- Joins the lid of a pool cleaner to its body and stops it when open at 107 degrees.
- Coordinates in mm from front axle (x), mid-plane (y), treads (z).
- Rear panel: flat pad at x -356.3, z 229 to 255, with two 3.9 mm thread-forming screws from behind at y ±14, z 238.
- Tub's rear wall: top at z 250, from x -342.1 to -339.1 there.
- Lid pins: 4 mm steel, 20 long, axis x -352, z 266. The lid's eyes begin at y ±40.3 and run outward; the pins turn in them.
- Lid's back wall: with the lid shut, its lower edge is at x -359.5 to -357, z 261, up to 9 from the pins' axis. It swings in under the pins as the lid opens and needs room there. The back of the lid's duct, at about x -335, limits the goosenecks in front.
- Stop: a heel on each lid lug, y ±35.3 to ±40.3, spans radii 11.5 to 16 from the pin. With the lid fully open, its face lies on a ray from the pin, 34 degrees above forward.
- Abuse: 40 N on the lid's edge, 284 from the pin. It should spring back.
- Wet, chlorinated, 30,000 a year.

The abuse load decides the shape: 40 N × 284 mm is 11.4 N m. At a mean lever of 13.8 mm that is about 410 N on each heel if the stop takes it all. Over 4.7 × 4.5 mm of contact this makes some 20 MPa, which acetal bears, and it springs back after bending. It also grips the pins, pressed into 3.8 mm holes.

The goosenecks are the weak spot. Each bends under half the moment, 5.7 N m, and is 24.7 mm wide. Where it leaves the plate it is 6.2 mm deep at its thinnest, measured aslant between the rounds below and above: 5700 / (24.7 × 6.2² / 6) is some 36 MPa, and acetal yields at about 65. Under the lower slot 6 mm is left, which would bear even the whole 5.7 N m at some 38 MPa. So the goosenecks spring back.

That takes a 3 mm radius between plate top and neck, and 0.8 mm rounds where the underside, which is in tension, meets plate and hook. With the plate's top and the neck 1 mm lower, a 2 mm radius above and sharp corners below, the thinnest section would be 4.7 mm and bend at some 63 MPa, next to yield; with only 3 mm under the slot, it could yield there first. The plate's top is over 11 mm from the pins' axis and the neck's back 9.5 mm in front of it, so both clear the lid's back wall, which reaches 9.

Two goosenecks rise from a 3 mm plate and hook over the tub's wall, reaching 7 mm down inside it. The wall then shares the load with the two screws. Each gooseneck ends in a beak over the heel's path.

The plate is 50 mm tall and has six ribs toward the rear panel, so it spreads the moment down the tub's wall, but only once it has tipped back: the hooks must first take up 0.3 mm of play inside the rim, and the plate's foot must swing forward through a gap of 1.8 mm. Slots keep the goosenecks' walls even, except at the bend over the rim: some 6 mm thick, it needs a long holding pressure in the mould, or voids form inside. It is injection moulded, with a slide on each side for the hooks, slots and pin holes.

The part in build123d (millimetres):

```python
"""Hinge bracket. Screwed to the rear panel; its goosenecks hook over the tub's rim, carry the lid's pins and stop its heels."""

from math import cos, radians, sin, tan
from build123d import *

X, Y, Z = Vector(1, 0, 0), Vector(0, 1, 0), Vector(0, 0, 1)
SIDES = (1, -1)  # left, right
WALL = 3.0
THIN = 2.5
PLAY = 0.3
DRAFT = 1.0
RIB_DRAFT = 0.6
ROOT = 0.8
SCREW = dict(d=3.9, pilot=3.2, clear=4.4, boss=8.0, well=9.0)  # thread-forming pan heads, A4
PIN_PRESS = 3.8
TAIL_APEX = (-360, 0, 215)
LID_HINGE = (-352, 0, 266)
LID_LUG_Y = 40
GOOSENECK_W = 30
LID_EYE = (8.2, 9)
HEEL_R = (11.5, 16)
HEEL_W = 5
BEAK_ANGLES = (34, 52)
HINGE_PLATE_Z = (206, 256)
HINGE_RIB_Y = (14, 23, 32)
FLOOR_Z = 16
RIM_Z = 250
TUB_REAR = -338


def slope(degrees_):
    return tan(radians(degrees_))


def polar(r, degrees_, centre=(0, 0)):
    return centre[0] + r * cos(radians(degrees_)), centre[1] + r * sin(radians(degrees_))


def side_plane(y):
    """Sketches on it are drawn in (x, z); its normal is -y."""
    return Plane((0, y, 0), x_dir=X, z_dir=-Y)


def front_plane(x):
    """Sketches on it are drawn in (y, z); its normal is +x."""
    return Plane((x, 0, 0), x_dir=Y, z_dir=X)


def level(z):
    return Plane.XY.offset(z)


def outline(corners, grow=0.0):
    """A face from corners (u, v) or (u, v, radius), with all sides moved out by grow."""
    points = [Vector(c[0], c[1]) for c in corners]
    turn = 1 if sum(a.cross(b).Z for a, b in zip(points, points[1:] + points[:1])) > 0 else -1
    ends = []
    for i, corner in enumerate(corners):
        a, b = (points[i] - points[i - 1]).normalized(), (points[(i + 1) % len(points)] - points[i]).normalized()
        out = (a + b).cross(Z) * (turn / (1 + a.dot(b)))
        point, convex = points[i] + out * grow, 1 if a.cross(b).Z * turn > 0 else -1
        r = max(corner[2] + convex * grow, 0.2) if len(corner) > 2 and corner[2] else 0
        run = r * abs(a.cross(b).Z) / (1 + a.dot(b))
        ends.append((point - a * run, point - out * (convex * r) + out.normalized() * (convex * r), point + b * run))
    edges = []
    for (start, middle, end), following in zip(ends, ends[1:] + ends[:1]):
        if (start - end).length > 1e-6:
            edges.append(Edge.make_three_point_arc(start, middle, end))
        if (following[0] - end).length > 1e-6:
            edges.append(Edge.make_line(end, following[0]))
    return Face(Wire(edges))


def rect(u0, u1, v0, v1, r=0):
    return [(u0, v0, r), (u1, v0, r), (u1, v1, r), (u0, v1, r)]


def prism(plane, face, length):
    face = face if isinstance(face, Face) else outline(face)
    return Solid.extrude(plane * face, plane.z_dir * length)


def along_x(corners, x0, x1):
    return prism(front_plane(x0), corners, x1 - x0)


def along_y(corners, y0, y1):
    return prism(side_plane(y1), corners, y1 - y0)


def along_z(corners, z0, z1):
    return prism(level(z0), corners, z1 - z0)


def tapered(plane, shape, length, draft=DRAFT, grow=0.0):
    """An extrusion that narrows by draft as it leaves the plane. shape: corners, or a function that gives the face grown by so much."""
    face = shape if callable(shape) else lambda g: outline(shape, g)
    wires = [plane.offset(s) * face(grow - abs(s) * slope(draft)).outer_wire() for s in (0, length)]
    return Solid.make_loft(wires, ruled=True)


def turned(profile, at=(0, 0, 0), axis=Z):
    """A solid of revolution from corners (radius, height)."""
    plane = Plane(at, z_dir=axis)
    return Solid.revolve(Plane(at, x_dir=plane.x_dir, z_dir=-plane.y_dir) * outline(profile), 360, Axis(at, axis))


def cone(at, axis, d, length, draft=DRAFT):
    """A round post or hole, d across at its foot, that narrows by draft."""
    return turned([(0, 0), (d / 2, 0), (d / 2 - length * slope(draft), length), (0, length)], at, axis)


def rod(at, axis, d, length):
    return cone(at, axis, d, length, 0)


def rib(plane, a, b, thickness, height, draft=RIB_DRAFT):
    """A wall from a to b that stands on the plane."""
    a, b = Vector(a), Vector(b)
    across = (b - a).normalized().cross(Z) * (thickness / 2)
    return tapered(plane, [tuple(p)[:2] for p in (a - across, b - across, b + across, a + across)], height, draft)


def bosses(fixes, start, length, size=SCREW):
    """Screw bosses that begin start under each screw's head and thicken toward their root."""
    return [cone(Vector(at) + way * start, way, size["boss"], length, -RIB_DRAFT) for at, way in fixes]


def pilots(fixes, start, reach, size=SCREW):
    """Pilot holes with a lead-in, down to reach under each screw's head; reach may depend on the screw's place."""
    r = size["pilot"] / 2
    ends = [reach(*at) if callable(reach) else reach for at, _ in fixes]
    return [turned([(0, start - 0.4), (r + 0.8, start - 0.4), (r, start + 0.4), (r - (end - start) * slope(RIB_DRAFT), end), (0, end)], at, way) for (at, way), end in zip(fixes, ends)]


def inside_corners(part, where=lambda at: True):
    """The sharp inside edges of part whose middles lie where."""
    sides = {}
    for face in part.faces():
        for edge in face.edges():
            sides.setdefault(edge, []).append(face)
    turn = lambda edge, first, second: first.normal_at(edge @ 0.5).cross(second.normal_at(edge @ 0.5)).dot(edge % 0.5)
    return [edge for edge, faces in sides.items() if len(faces) == 2 and where(edge @ 0.5) and turn(edge, *faces) < -0.3]


def on_level(axis, *heights):
    """For inside_corners(): at one of these heights along the axis."""
    return lambda at: any(abs(at.dot(axis) - height) < 0.01 for height in heights)


def handed(part, side):
    return part if side > 0 else mirror(part, Plane.XZ, mode=Mode.PRIVATE)


def tub_rear(z, inset=0.0):
    return TUB_REAR - (z - FLOOR_Z) * slope(DRAFT) + inset


HINGE_FIXES = [((TAIL_APEX[0] + 0.8, s * 14, 238), X) for s in SIDES]
HINGE_PAD_X = TAIL_APEX[0] + 3.7


def hinge_holes(d):
    return [rod(Vector(LID_HINGE) + Y * (s * (LID_LUG_Y - GOOSENECK_W + WALL)), Y * s, d, GOOSENECK_W + LID_EYE[1]) for s in SIDES]


def round_hinge(r, degrees_):
    return polar(r, degrees_, (LID_HINGE[0], LID_HINGE[2]))


def between_goosenecks():
    """Its sides open both ways from the middle of the bracket's plate."""
    x, y = tub_rear(RIM_Z) - 1 - WALL / 2, LID_LUG_Y - GOOSENECK_W
    return along_z([(x - 20, -y - 0.6), (x, -y - 0.3), (x + 20, -y - 0.6), (x + 20, y + 0.6), (x, y + 0.3), (x - 20, y + 0.6)], RIM_Z - 10, 300)


x, _, z = LID_HINGE
plate, inside = tub_rear(RIM_Z) - 1, tub_rear(RIM_Z, WALL + PLAY)
neck_y, (foot, top) = LID_LUG_Y - HEEL_W, HINGE_PLATE_Z
beak = [(inside + 2.6, z + 5.5, 12), round_hinge(HEEL_R[1], BEAK_ANGLES[0] + 3), (*round_hinge(HEEL_R[1], BEAK_ANGLES[1]), 1)]
eye = [(x - 3.7, z + 3, 3.6), (x - 3.7, z - 3.7, 3.6), (x + 2, z - 3.8), (x + 4.5, z - 1.9)]
# The stop's load pulls on the underside of the bend over the rim, so it runs into plate and hook with rounds
bend = [(plate - 2.8, RIM_Z - 2.4), (plate - 0.5, RIM_Z - 2.4), (plate + 0.5, RIM_Z + 0.6, ROOT), (inside, RIM_Z + 0.6, ROOT)]
lug = [*bend, (inside, RIM_Z - 7), (inside + 2.6, RIM_Z - 7), *beak, *eye, (x + 9.5, z - 2, 2.6), (x + 9.5, top + 0.4, 3), (plate - 2.8, top + 0.4)]
slots = [rect(inside - 1.7, inside + 0.5, RIM_Z + 6.6, z - 2.4, 1), [(x + 4.2, z + 0.8, 1), (inside + 0.2, z + 0.8, 1.5), (inside - 0.2, z + 5.6, 1.5), (x + 7, z + 7.6, 1), (x + 3.4, z + 5, 1)]]
near, far = [round_hinge(r, BEAK_ANGLES[0]) for r in (7, 30)]
heel_way = tapered(side_plane(neck_y), [near, far, (far[0], foot), (near[0], foot)], -2 * HEEL_W, -0.55)
with BuildPart() as bracket:
    add([handed(tapered(side_plane(LID_LUG_Y - GOOSENECK_W), lug, -GOOSENECK_W, 0.55) - heel_way, s) for s in SIDES])
    add([between_goosenecks(), *[handed(tapered(side_plane(LID_LUG_Y + 0.5), slot, GOOSENECK_W - THIN, 0.55), s) for slot in slots for s in SIDES]], mode=Mode.SUBTRACT)
    add(along_x(rect(-neck_y, neck_y, foot, top), plate - WALL, plate))
    ramp = along_y([(plate - 5, foot), (plate, foot), (plate, top), (HINGE_PAD_X + 1, top), (HINGE_PAD_X + 1, HINGE_FIXES[0][0][2] - 6)], -neck_y, neck_y)
    add([rib(front_plane(plate - 2), (s * y, foot + 1.5), (s * y, top - 1.5), 2.4, -12) & ramp for y in HINGE_RIB_Y for s in SIDES])
    start = HINGE_PAD_X - HINGE_FIXES[0][0][0]
    add(bosses(HINGE_FIXES, start, plate - HINGE_PAD_X - 1))
    fillet(inside_corners(bracket.part, on_level(X, plate - WALL)), ROOT)
    add(pilots(HINGE_FIXES, start, 20) + hinge_holes(PIN_PRESS), mode=Mode.SUBTRACT)

result = bracket.part
```
